The coil of a current transformer is wound on a steel yoke that is already joined to its two legs, so its former must close round the yoke from two sides. Both sides should be the same part; that's 40,000 a year.

Datum is the middle of the bobbin's bore. The yoke is 6.9 high and 25 wide, straight for 43.2 mm, between legs 46.2 mm apart. The winding is 198 turns of round wire, 1.77 mm over its enamel, in nine nested layers that need 16.3 mm of depth at the crossovers, with 0.2 mm of tape under it and 0.3 over it. Its start must get out from the bottom layer. Two 1.5 mm terminal pins sit 22.4 mm along the yoke from the middle and 20 mm either side of it, pressed 4 mm deep. The housing leaves 61.9 mm across. Yoke and winding must stand 3 kV for a minute, with the winding at 119 °C.

Heat and the pressed pins point to PBT-GF30 V0, which stays stiff and hardly swells. The half parts at the middle of the bore, so a two-plate mould opens straight through the yoke's channel.

The bore is 25.6 x 7.5 mm, 0.6 mm more than the steel each way, with a 1.2 mm wall. Flanges 1.5 mm thick leave 40.2 mm between them, enough for 22 turns a layer at 1.77 mm. They rise 21.8 mm from the joint, just above the finished coil, and are 61.4 mm wide to pass the housing. A 3 mm slot in each lets the first turn out.

Four posts on the flanges' outer faces have holes 1.49 mm across and 4.2 mm deep for the pins. On one side the posts carry 1.6 mm pegs at the joint, and on the other 1.8 mm holes, so a second half turned over fits the first.

The model, in OpenSCAD:

```openscad
// Bobbin half. Two of these close round the yoke, pegs in holes; the wire's start leaves by a flange's slot, and its finish over the rim, for the pins in the posts.

$fn = 96;

BEVEL = 3;
RIB_DRAFT = 0.6;
PLAY = 0.2;
GAP = 0.3;
REACH = 60;  // from the middle to well outside
CORE_IN = 23.1;
CORE_W = 25;
CORE_BUILD = 6.9;  // the yoke's height
LOWER_R = 1.5;
BORE_W = CORE_W + 2 * GAP;
BORE_H = CORE_BUILD + 2 * GAP;
BOBBIN_L = 2 * (CORE_IN - LOWER_R);
TUBE_T = 1.2;
TUBE_R = 1.8;
FLANGE_T = 1.5;
FLANGE_W = 61.4;
FLANGE_H = 21.8;
WIRE_SLOT = 3;
TUBE_W = BORE_W + 2 * TUBE_T;
TUBE_H = BORE_H + 2 * TUBE_T;
POST_X = BOBBIN_L / 2 + 0.8;
POST_Y = 20;
POST_D = 4;
PEG_D = 1.6;
PEG_L = 2.5;
PIN_D = 1.5;
PIN_SEAT = 4;
KNURL_FIT = 0.01;  // interference of a pin's plain shank; the knurl that holds it is not drawn
SIDES = [1, -1];
EPS = 0.01;

function lean(height, angle = RIB_DRAFT) = height * tan(angle);

// A symmetric face through the points of its right half.
module outline(points) {
    left = [for (i = [len(points) - 1 : -1 : 0]) [-points[i][0], points[i][1]]];
    polygon(concat(points, left));
}

// A drafted section that is so wide at its bottom and opens upward by the angle.
module wedge(width, bottom, top = REACH, angle = RIB_DRAFT) {
    outline([[width / 2, bottom], [width / 2 + lean(top - bottom, angle), top]]);
}

// Extrudes a section in YZ evenly to both sides of the middle.
module prism(length = 2 * REACH) {
    rotate([90, 0, 90])
        linear_extrude(length, center = true)
            children();
}

module yoke_channel() {
    wedge(BORE_W + 2 * lean(EPS), -EPS, BORE_H / 2, -RIB_DRAFT);
}

// A flange, drafted on all four sides, with its top corners bevelled.
module flange() {
    top = FLANGE_W / 2 - lean(FLANGE_H);
    intersection() {
        prism(2 * FLANGE_T)
            outline([
                [FLANGE_W / 2, 0],
                [top + BEVEL * sin(RIB_DRAFT), FLANGE_H - BEVEL * cos(RIB_DRAFT)],
                [top - BEVEL, FLANGE_H]
            ]);
        rotate([90, 0, 0])
            linear_extrude(2 * REACH, center = true)
                wedge(FLANGE_T + 2 * lean(EPS), -EPS, FLANGE_H + EPS, -RIB_DRAFT);
    }
}

// The upper half of the tube round the yoke.
module tube() {
    prism(BOBBIN_L - FLANGE_T)
        intersection() {
            offset(r = TUBE_R)
                square([TUBE_W - 2 * TUBE_R, TUBE_H - 2 * TUBE_R], center = true);
            translate([-TUBE_W, 0])
                square([2 * TUBE_W, TUBE_H]);
        }
}

module half() {
    difference() {
        union() {
            difference() {
                for (s = SIDES)
                    translate([s * (BOBBIN_L - FLANGE_T) / 2, 0, 0])
                        flange();
                prism() wedge(WIRE_SLOT, TUBE_H / 2);
            }
            tube();
            for (x = SIDES, y = SIDES)
                translate([x * POST_X, y * POST_Y, 0])
                    cylinder(h = FLANGE_H, r1 = POST_D / 2, r2 = POST_D / 2 - lean(FLANGE_H));
            for (s = SIDES)
                translate([s * POST_X, POST_Y, 0])
                    cylinder(h = 2 * PEG_L, d = PEG_D, center = true);
        }
        prism() yoke_channel();
        for (s = SIDES)
            translate([s * POST_X, -POST_Y, -EPS])
                cylinder(h = PEG_L + 2 * PLAY + EPS, d = PEG_D + PLAY);
        for (x = SIDES, y = SIDES)
            translate([x * POST_X, y * POST_Y, FLANGE_H - PIN_SEAT - PLAY])
                cylinder(h = PIN_SEAT + PLAY + EPS, d = PIN_D - KNURL_FIT);
    }
}

half();
```
